This lower half of a handheld roughness tester forms its sole and holds a drive unit, 115 x 23 x 27 mm, which slides in from the front, level with the sole, and comes out without tools; the drive's lower long edges are bevelled 2.5 mm and its tail 0.8 mm. Measured from the body's nose, centre line and sole, the drive starts at x = 8 mm; the upper shell is 60 mm wide inside at z = 29, with screw bosses ending at z = 40, at x = 20, y = ±17 and x = 145.5, y = ±20; a 61.5 x 50 x 8 mm cell lies over the drive, centred at x = 72; and a 16 mm wide board, underside at z = 8.1 and screwed at x = 133.7 and 145.5, plugs into the drive's tail. A hand on top puts 15 N on each rear boss, the workshop is dry, and we need 1,200 a year.

The drive has to be held from below yet pull out by hand, so its bay is open at the front and sole. I mould the shell in ABS, with walls mostly 2 mm thick.

Four lips reach 1.6 mm under the drive's bevelled edges, so nothing stands below the sole. Openings above the lips let the mould's core form them without slides. The bay leaves 0.2 mm a side at its top and widens downwards by 1 degree.

A tongue in the bay's roof is the catch. Its barb overlaps the drive's front by 1 mm, 20 mm from the root, a strain of 3 x 2 x 1/(2 x 20²) = 0.75 %, which ABS takes. A fingertip lifts its tab under the nose, and a recess 4 mm deep behind the drive lets a thumb push it out.

Hollow pillars meet the upper bosses and take the screws from below. The hand puts 15 N on 25 mm² of each rear pillar's wall, 0.6 MPa. The cell lies on the bay's roof.

The model, in CadQuery:

```python
"""Lower shell."""

import cadquery as cq
from math import radians, tan

LENGTH = 160
WIDTH = 64
WALL, RIB, DRAFT, PLAY = 2, 1.5, 1, 0.2
SEAM = 28.5
WIDEST, NARROWING = 70, 2.4
NOSE_BOW = 7.5
NOSE_SLOPE = 0.5
CHEEK_SLOPE = 0.27
BOARD_T = 1.6
SHELL_SCREWS, PILLAR_TOP = [(x, s * y) for x, y in ((20, 17), (145.5, 20)) for s in (1, -1)], 40
BOSS, PILOT = 4.8, 1.8  # for 2.2 tapping screws
CELL_X = 72
CELL = (61.5, 50, 8)
SOLE_INSET, SOLE_R = 6.5, 2.6
LIPS, LIP_L, LIP_Y, LIP_LAND, LIP_LEAD = (35, 113), 10, 9.9, 0.7, 2.1  # keep the drive in its bay
BAY_LEAD, THUMB = 1.5, (130, 14, 4)  # the mouth's bevel, and a recess from which a thumb pushes the drive out
CATCH_X = (3.6, 28)
CATCH_W = 10
BARB = 1.2
CATCH_TAB = (2.8, 26.5)  # hangs below the nose, where a fingertip reaches it
DOCK_X, DOCK_W, DOCK_TOP, DOCK_SCREWS = (125.3, 149), 16, 9.7, [(133.7, 0), (145.5, 0)]
DRIVE_X, DRIVE_L, DRIVE_W, DRIVE_H = 8, 115, 23, 27
RIM = DRIVE_H + PLAY + WALL


def corners(x, y):
    return [(x[0], y[0]), (x[1], y[0]), (x[1], y[1]), (x[0], y[1])]


def about(size, middle=0):
    return middle - size / 2, middle + size / 2


def cones(points, z, bottom, top, height):
    """Upright cones standing at height z."""
    cone = cq.Solid.makeCone(bottom, top, height).rotate(cq.Vector(0, 0, 0), cq.Vector(0, 0, 1), 90)
    return cq.Workplane("XY", origin=(0, 0, z)).pushPoints(points).eachpoint(lambda loc: cone.moved(loc), True)


def flared(x, y, z, length, width):
    """A rectangular core that starts at height z and widens upwards."""
    more = 2 * RIM * tan(radians(DRAFT))
    return (
        cq.Workplane("XY", origin=(x, y, z))
        .rect(length, width)
        .workplane(offset=RIM)
        .rect(length + more, width + more)
        .loft(ruled=True)
    )


def plan(z, inset):
    """Outline of the upper shell at height z, drawn in by inset."""
    rise = z - SEAM
    lean = rise * tan(radians(DRAFT)) + inset
    side, rear = WIDTH / 2 - lean, LENGTH - lean
    cheek = (NOSE_BOW + CHEEK_SLOPE * rise + 0.6 * inset, side - NARROWING)
    nose = cq.Edge.makeThreePointArc(
        cq.Vector(*cheek), cq.Vector(NOSE_SLOPE * rise + 1.1 * inset, 0), cq.Vector(cheek[0], -cheek[1])
    )
    left, right = [
        cq.Edge.makeTangentArc(cq.Vector(WIDEST, s * side), cq.Vector(-1, 0), cq.Vector(cheek[0], s * cheek[1]))
        for s in (1, -1)
    ]
    back = cq.Wire.makePolygon(
        [cq.Vector(*p) for p in ((WIDEST, -side), (rear, -side), (rear, side), (WIDEST, side))]
    )
    return cq.Wire.assembleEdges([nose, right, *back.Edges(), left])


def tub(inset):
    """The lower shell, solid. Its rim nests in the upper shell."""
    sole = plan(RIM, SOLE_INSET + 0.9 * inset).moved(cq.Location(cq.Vector(0, 0, inset)))
    rim = plan(RIM, WALL + PLAY + inset).moved(cq.Location(cq.Vector(0, 0, RIM)))
    return (
        cq.Workplane(obj=cq.Solid.makeLoft([sole, rim], True))
        .edges()
        .filter(lambda e: e.Center().z < RIM - 1 and abs(e.Center().x - WIDEST) > 1)
        .fillet(SOLE_R - inset)
    )


def bay(grown):
    """The drive's bay, the thumb recess and the screw wells, grown by a wall."""
    high, flare = DRIVE_H + PLAY + grown, DRIVE_H * tan(radians(DRAFT))
    drive = (
        cq.Workplane("XY")
        .polyline(corners((-10, DRIVE_X + DRIVE_L + flare + grown), about(DRIVE_W + 2 * (PLAY + flare + grown))))
        .close()
        .extrude(high, taper=DRAFT)
    )
    thumb = (
        cq.Workplane("XY")
        .polyline(corners((DRIVE_L, THUMB[0] + grown), about(THUMB[1] + 2 * grown)))
        .close()
        .extrude(THUMB[2] + grown, taper=DRAFT)
    )
    wells = cones(SHELL_SCREWS, 0, 2.9 + 0.7 * grown, 2.45 + 0.7 * grown, PILLAR_TOP - WALL + grown)
    return drive.union(thumb).union(wells)


def lips(more=0):
    """Bevelled like the case; their front halves flare, and lift the drive's tail in."""
    outer = LIP_Y + 3.5 + 3 * more
    section = [(LIP_Y, 0), (outer, 0), (outer, WALL), (LIP_Y + WALL - LIP_LAND, WALL), (LIP_Y, LIP_LAND)]
    lead = cq.Vector(-LIP_L / 2, LIP_LEAD, 0)
    ledges = cq.Workplane("XY")
    for x in LIPS:
        face = cq.Face.makeFromWires(cq.Wire.makePolygon([cq.Vector(x, y, z) for y, z in section], close=True))
        ledges = ledges.union(cq.Workplane(obj=cq.Solid.extrudeLinear(face, cq.Vector(LIP_L / 2 + more, 0, 0))))
        ledges = ledges.union(
            cq.Workplane(obj=cq.Solid.extrudeLinear(face, lead.normalized() * (lead.Length + more)))
        )
    return ledges.mirror("XZ", union=True)


def bay_windows():
    """Openings over the lips and for the dock plug, through which the mould's core reaches."""
    windows = cq.Workplane("XY")
    for x in LIPS:
        for s in (1, -1):
            windows = windows.union(flared(x, s * (LIP_Y + 2.5), LIP_LAND, LIP_L, 5))
    windows = windows.cut(lips(1))
    return windows.union(flared(DOCK_X[0] - 1, 0, DOCK_TOP - BOARD_T - 0.3, 4, DOCK_W + 0.6))


# ribs tie the pillars and the bay to the walls
ribs = (
    cq.Workplane("XY", origin=(0, 0, WALL))
    .pushPoints([(x, 1.4 * y) for x, y in SHELL_SCREWS])
    .rect(RIB, 12)
    .extrude(RIM - 2 * WALL, taper=0.6)
)
cross_rib = (
    cq.Workplane("XY", origin=(CELL_X + 3, 0, WALL))
    .rect(RIB, WIDTH)
    .extrude(RIM - 2 * WALL, taper=0.6)
)
room = (
    tub(WALL)
    .cut(bay(WALL))
    .cut(ribs)
    .cut(cross_rib)
    .cut(cones(DOCK_SCREWS, WALL, BOSS / 2 + 0.15, BOSS / 2, DOCK_TOP - BOARD_T - WALL))
)

shell = (
    tub(0)
    .union(cones(SHELL_SCREWS, RIM, 3.85, 3.7, PILLAR_TOP - RIM))
    .cut(room)
    .cut(bay(0))
)
for s in (1, -1):
    mouth = cq.selectors.NearestToPointSelector((DRIVE_X - 2, s * DRIVE_W / 2, DRIVE_H / 2))
    shell = shell.edges(mouth).chamfer(BAY_LEAD)
shell = shell.union(lips()).cut(bay_windows())
shell = shell.cut(
    cq.Workplane("XY", origin=(0, 0, RIM - WALL))
    .box(CATCH_X[1], CATCH_W + 2.4, WALL, centered=(False, True, False))
)

# the catch, a tongue of the bay's roof
hook, under = DRIVE_X - PLAY, RIM - WALL
catch = (
    cq.Workplane("XZ")
    .polyline([
        (CATCH_X[0], RIM), CATCH_TAB, (hook - 0.8, under - BARB), (hook, under - BARB),
        (hook, under), (CATCH_X[1], under), (CATCH_X[1], RIM),
    ])
    .close()
    .extrude(CATCH_W / 2, both=True)
)
shell = shell.union(catch)

# ends of the cell's pocket
ends = (
    cq.Workplane("XY", origin=(CELL_X + 0.5, 0, RIM))
    .rarray(CELL[0] + 4.2, 1, 2, 1)
    .rect(1.2, 16)
    .extrude(2.5, taper=DRAFT)
)
shell = shell.union(ends)

shell = shell.cut(
    cq.Workplane("XY", origin=(0, 0, PILLAR_TOP - WALL)).pushPoints(SHELL_SCREWS).circle(1.25).extrude(WALL)
)
shell = shell.cut(
    cq.Workplane("XY", origin=(0, 0, WALL)).pushPoints(DOCK_SCREWS).circle(PILOT / 2).extrude(DOCK_TOP)
)

result = shell
```
